We need a small sliding follower, 400,000 a year, that clicks a folding drone arm into its open and closed positions.

It slides in a channel 3.2 mm wide and 3.2 high, whose outer end is 5.9 mm from the arm's hinge axis. The hinge crosses the channel's line at right angles. On the arm is a greased nylon lobe, 2.6 mm wide, with round flanks and a peak 5.8 mm from the hinge. The follower needs a round nose of 1.5 mm radius, centred 5.1 mm from the hinge at rest, and gives way by 2.2 mm as the peak passes. The flanks push on it at up to 30 degrees. From behind comes a coil spring, 3 mm outside and 2 mm inside, 10 mm long at rest against a wall 20.35 mm from the hinge. It pushes with 10 N, and with 18 N at the peak. It must not stick or need care.

A follower that is pushed sideways by its cam wants low friction and some length in its guide. Acetal slides well on greased nylon, and at 400,000 a year it is injection moulded.

The body is 3 mm square, so it can't turn in its 3.2 mm channel. The nose is a half cylinder across the full width, which gives line contact over the lobe's 2.6 mm. From the nose's tip to its shoulder it measures 6.75 mm, which puts the shoulder 10 mm from the wall, as the spring needs. About 4.4 mm of it is guided at rest, and more as it retreats.

The spring is long and thin, so a flat tail, 7 mm long and 1.4 × 1 mm, runs inside it and keeps it from buckling. With the spring pressed to 7.8 mm, the tail still clears the wall by 0.8 mm. Its end is chamfered to enter the coil. The mould parts down the middle.

The part in CadQuery (millimetres):

```python
"""Plunger."""

import cadquery as cq

NOSE_R = 1.5
PLUNGER = 2 * NOSE_R
PLUNGER_L = 6.75
TAIL = (7, 1.4, 1)


def make_plunger():
    """Origin in the middle of the nose; the flat tail carries the spring."""
    back, half = NOSE_R - PLUNGER_L, PLUNGER / 2
    plunger = (
        cq.Workplane("XZ")
        .moveTo(0, half)
        .lineTo(back, half)
        .lineTo(back, -half)
        .lineTo(0, -half)
        .threePointArc((NOSE_R, 0), (0, half))
        .close()
        .extrude(half, both=True)
    )
    tail = (
        cq.Workplane("YZ", origin=(back, 0, 0))
        .rect(*TAIL[1:])
        .extrude(-TAIL[0])
        .faces("<X")
        .edges()
        .chamfer(0.25)
    )
    return plunger.union(tail)


result = make_plunger()
```
